A camera tilts up and down inside the bow of an underwater vehicle and must see out all along its swing, through a dry enclosure that stands 120 m of water, 1.2 MPa. Two round metal end plates face each other 47 mm apart on the tilt axis; each has a spigot 115.8 mm across and 6 mm long, with a 2 mm O-ring in a groove whose floor is 113 mm across, and the water pushes the plates together with about 15 kN. The camera sweeps a radius of 53 mm, there is room outside up to 128 mm across, and 100 windows are needed a year for use in sun and salt water from -10 to 50 °C.

A plain clear ring does all of this: it is the window, the spacer between the plates and the seat of both seals. I turn it from cast acrylic tube and polish it. Acrylic is clear and polishes well after turning, but solvents and some thread locks craze it, so they must stay away.

The bore is 116 mm, 0.1 mm clear of the spigots all round, and squeezes the O-rings by 25%. With a 5 mm wall the outside is 126 mm. Water outside gives a hoop stress of 1.2 x 126 / 10 = 15 MPa. The ring is short and held round at both ends, which guards it against buckling.

The end thrust of 15 kN lands on flat faces between 117 and 125 mm across, 1,520 mm², at 10 MPa. Inside, each end has a slim lead-in, 0.5 mm wide and 1.5 mm long, so the O-ring isn't cut on its way in. The outer edges have 0.5 mm chamfers against chipping.

CAD program (CadQuery, mm):

```python
"""Camera window."""

import cadquery as cq

DRUM_D = 126
BAND_ID = 116
BAND_W = 47

half = BAND_W / 2
band = (
    cq.Workplane("XZ")
    .polyline([
        (BAND_ID / 2, -half + 1.5),
        (BAND_ID / 2 + 0.5, -half),
        (DRUM_D / 2 - 0.5, -half),
        (DRUM_D / 2, -half + 0.5),
        (DRUM_D / 2, half - 0.5),
        (DRUM_D / 2 - 0.5, half),
        (BAND_ID / 2 + 0.5, half),
        (BAND_ID / 2, half - 1.5),
    ])
    .close()
    .revolve(360, (0, 0, 0), (0, 1, 0))
)

result = band
```
